We need an oval piston for a double-acting air cylinder at up to 8 bar. Datum: the middle of the cylinder floor, z upward.

- The bore is 34 x 25 mm: two 25 mm round ends, 9 mm between centres. The lid's face is at z = 13. Travel must be 8 mm, with the piston stopping on floor and lid.
- A boss 13.2 mm in diameter stands 2.7 mm high in the middle of the floor. The lid has a central pocket, 14 mm wide and 3.1 mm deep.
- The steel rod, 8.905 mm, comes up through the boss. With the piston down, its end is at z = 4.2. It has an M4 thread for a countersunk screw.
- Seals to use: a four-lobed ring, 26.7 x 1.78 mm, and an O-ring, 4 x 1 mm, at the rod's end.
- Magnetic switches sit outside the bore's long side, at x = ±2.5, y = -16.
- Closing air enters at the floor, near x = 13.5.

It pulls the rod with 522 N. Plan for 3,000 a year.

Travel fixes the thickness: 13 - 8 = 5 mm. I mill the piston from 7075-T6, with rim, seal groove and rod seat in one holding so that they stay true to each other, and anodise it.

The rim clears the bore by 0.1 mm a side. The groove leaves 1.57 mm for the 1.78 mm ring, a squeeze of 12%.

Five millimetres cannot hold boss, rod seat and screw head, so a 13 mm hub rises 2.8 mm into the lid's pocket. Below, a 14 mm pocket 2.9 mm deep clears the boss, and a 9 mm seat centres the rod. The O-ring lies in a recess 0.8 mm deep and is squeezed 20%. Above that recess 1.55 mm of metal carries the screw head: 522 / (π x 6.5 x 1.55) = 16 MPa in shear from the air load.

The underside is hollowed 1.2 mm, so closing air spreads under the piston when it rests on the floor. Two magnet pockets lie near the switch side.

CAD program (CadQuery, mm):

```python
"""Piston."""

import cadquery as cq

SIDES = (1, -1)
EDGE = 0.25
LENGTH = 76
WIDTH = 36
SEAT_Z = 33.9
BORE_LENGTH, BORE_WIDTH, TRAVEL, FLOOR_Z = 34, 25, 8, 21.3
OVAL_FLAT = BORE_LENGTH - BORE_WIDTH
ROD_BORE = 9
WEDGE_Z = 17.1
ROD_LENGTH = 16.4
GASKET_CLAMPED = 0.4
COVER_Z = SEAT_Z + GASKET_CLAMPED
PISTON_Z, PISTON_HEIGHT, PISTON_PLAY = FLOOR_Z + TRAVEL, COVER_Z - FLOOR_Z - TRAVEL, 0.1
RING_ROOM = 1.57
RING_GROOVE_WIDTH = 2.2
HOLLOW_WIDTH, HOLLOW_DEPTH = 17, 1.2
BOSS_POCKET_D, BOSS_POCKET_DEPTH, HUB_D, HUB_HEIGHT = 14, 2.9, 13, 7.8
ROD_SEAT_DEPTH = WEDGE_Z + ROD_LENGTH - PISTON_Z
JOINT_RING_D, JOINT_RING_DEPTH, PISTON_HOLE_D, PISTON_SINK_D = 6.5, 0.8, 4.3, 9
MAGNET_X = 3.8
MAGNET_Y = -8.6
MAGNET_POCKET_D, MAGNET_POCKET_DEPTH = 3.1, 2.2


def oval(width):
    """Length and width of an outline parallel to the cylinder's."""
    return OVAL_FLAT + width, width


rim, root, hollow = oval(BORE_WIDTH - 2 * PISTON_PLAY), oval(BORE_WIDTH - 2 * RING_ROOM), oval(HOLLOW_WIDTH)

ring_groove = (
    cq.Workplane("XY", origin=(0, 0, PISTON_HEIGHT / 2))
    .rect(LENGTH, WIDTH)
    .slot2D(*root)
    .extrude(RING_GROOVE_WIDTH / 2, both=True)
)
piston = (
    cq.Workplane("XY")
    .slot2D(*rim)
    .extrude(PISTON_HEIGHT)
    .faces("|Z")
    .edges()
    .chamfer(EDGE)
    .cut(ring_groove)
    .union(cq.Workplane("XY").circle(HUB_D / 2).extrude(HUB_HEIGHT))
)

# rod side
rod_room = (
    cq.Workplane("XZ")
    .polyline([
        (0, 0),
        (BOSS_POCKET_D / 2, 0),
        (BOSS_POCKET_D / 2, BOSS_POCKET_DEPTH),
        (ROD_BORE / 2 + EDGE, BOSS_POCKET_DEPTH),
        (ROD_BORE / 2, BOSS_POCKET_DEPTH + EDGE),
        (ROD_BORE / 2, ROD_SEAT_DEPTH),
        (JOINT_RING_D / 2, ROD_SEAT_DEPTH),
        (JOINT_RING_D / 2, ROD_SEAT_DEPTH + JOINT_RING_DEPTH),
        (0, ROD_SEAT_DEPTH + JOINT_RING_DEPTH),
    ])
    .close()
    .revolve(360, (0, 0, 0), (0, 1, 0))
)
piston = piston.cut(cq.Workplane("XY").slot2D(*hollow).extrude(HOLLOW_DEPTH)).cut(rod_room)

# cover side
piston = (
    piston.faces(">Z")
    .workplane(origin=(0, 0, HUB_HEIGHT))
    .cskHole(PISTON_HOLE_D, PISTON_SINK_D, 90)
)
magnet_pockets = (
    cq.Workplane("XY", origin=(0, 0, PISTON_HEIGHT))
    .pushPoints([(side * MAGNET_X, MAGNET_Y) for side in SIDES])
    .circle(MAGNET_POCKET_D / 2)
    .extrude(-MAGNET_POCKET_DEPTH)
)

result = piston.cut(magnet_pockets)
```
